- Four of these hold a round junction can above the deck of an underwater robot.
- Below: 5 mm deck sheet with a 9 mm hole; an M8 × 20 screw comes up through it.
- Above: the can's 14 mm base, with a 9 mm hole. An M8 tie rod comes down through it, reaches 13 to 15 mm into the leg and clamps the can.
- Under the base, cable glands hang 27 mm down. The thickest cable is 14 mm and must turn level above the deck, with a bend radius of at least 84 mm.
- Load: crews may lift the whole robot by the can's handle, 1,300 N, perhaps on two legs only.
- Fresh water.
- 120 a year.

The cable sets the height. Gland, bend and half the cable take 27 + 84 + 7 = 118 mm, so a 150 mm leg leaves 32 mm for slack and fingers.

Strength is easy: two legs share 1,300 N, and 650 N on the 204 mm² left around the thread is 3 MPa. The 18 mm diameter comes from the M8 threads, which keep 5 mm of wall around them and a broad seat on the sheet.

Bright 6061-T6 bar already has its final diameter. It is only faced to length, chamfered and tapped M8, 24 mm deep, at both ends. That depth takes the rod's 15 mm with room to spare, so the nuts above clamp the can before the rod can bottom. Both ends are the same, so a leg can't go in upside down.

The model, in CadQuery:

```python
"""Can leg."""

import cadquery as cq

PITCH = {3: 0.5, 4: 0.7, 5: 0.8, 6: 1, 8: 1.25, 10: 1.5, 12: 1.75}  # ISO coarse threads
LEG_D = 18
LEG_L = 150


def tapped(d, depth):
    """A blind tapped hole from z = 0 down, with the drill's run-out under it."""
    core, drilled = (d - PITCH[d]) / 2, depth + 2 * PITCH[d]
    return (
        cq.Workplane("XZ")
        .polyline([(0, 0), (d / 2, 0), (d / 2, -depth), (core, -depth), (core, -drilled), (0, -drilled - 0.6 * core)])
        .close()
        .revolve(360, (0, 0, 0), (0, 1, 0))
    )


hole = tapped(8, 24)

leg = (
    cq.Workplane("XY")
    .circle(LEG_D / 2)
    .extrude(LEG_L)
    .faces("<Z or >Z")
    .edges()
    .chamfer(0.5)
    .cut(hole.translate((0, 0, LEG_L)))
    .cut(hole.rotate((0, 0, 0), (1, 0, 0), 180))
)

result = leg
```
